- Covers the sloping back of a robot's hollow camera mast. Behind it are the head's plugs, opened only for service.
- Datum: middle of the line where the mast's back meets the roof, measured up the slope.
- The back is flat, 264 mm wide at the roof and 180 mm at the top, 191 mm up.
- A 24 mm flange along each sloping side has two M4 threads: 30 mm up at ±110.3 mm, and 160 mm up at ±81.9 mm.
- Rain that gets in does no harm, since the deck below is sealed. It must be able to run out.
- Inside the mast the roof falls 10° toward the front. From 45 mm ahead of the back to 35 mm behind the front wall it has an opening 160 mm wide, down to the deck, and the deck drains under the robot's shell.
- Sun, and the push of a hand.
- One per robot, 120 a year.

No seal is needed, so a flat plate is enough. It is laser-cut from 5052 and powder coated, without a single fold.

Only its two sides are supported, and the span is widest at the foot. I use 3 mm sheet: eight times as stiff as 1.5 mm, and still only about 0.33 kg.

The outline follows the mast's back, but starts 3 mm above the roof, to stay clear of it, and ends 1 mm short of the top edge. The lower gap is no drain while the robot stands level: water inside runs forward, away from the door. What comes in over the middle 160 mm drops through the roof's opening onto the deck and leaves under the shell. What comes in over the outer 52 mm on each side runs past the opening and stands behind the mast's front wall, up to 35 mm × tan 10° = 6 mm deep. So the water can't all run out yet, and no change to the door mends that: the roof needs an 8 mm drain hole in each front corner inside the mast, close behind the wall. The door's corners are rounded to 2 mm. Four 4.5 mm holes match the threads, each about 15 mm in from the sloping edge, and the screws are driven from outside.

The model, in CadQuery:

```python
"""Mast door."""

import math
import cadquery as cq


def tan(degrees):
    return math.tan(math.radians(degrees))


CLEAR = {3: 3.4, 4: 4.5, 5: 5.5, 6: 6.6, 8: 9}  # ISO 273 clearance holes
ROOF_RISE = 10


def roof(x):
    """The height of the roof at x."""
    return 529 + x * tan(ROOF_RISE)


MAST_Z = 753
MAST_Y = 90
MAST_REAR_X = 233
MAST_CREASE = (236, 136)
MAST_HEEL_X = 328
MAST_SPLAY = (MAST_CREASE[1] - MAST_Y) / (MAST_Z - roof(MAST_CREASE[0]))
MAST_DROP = MAST_Z - roof(MAST_HEEL_X)
DOOR_T, DOOR_H, DOOR_FOOT_Y = 3, math.hypot(MAST_HEEL_X - MAST_REAR_X, MAST_DROP), MAST_Y + MAST_SPLAY * MAST_DROP
DOOR_HOLES = [(side * (DOOR_FOOT_Y + (MAST_Y - DOOR_FOOT_Y) * v / DOOR_H - 15), v) for side in (-1, 1) for v in (30, 160)]

half = [(DOOR_FOOT_Y, 3), (MAST_Y, DOOR_H - 1)]
door = (
    cq.Workplane("XY")
    .polyline(half + [(-x, y) for x, y in half[::-1]])
    .close()
    .extrude(DOOR_T)
    .edges("|Z")
    .fillet(2)
    .faces(">Z")
    .workplane(origin=(0, 0, 0))
    .pushPoints(DOOR_HOLES)
    .hole(CLEAR[4])
)

result = door
```
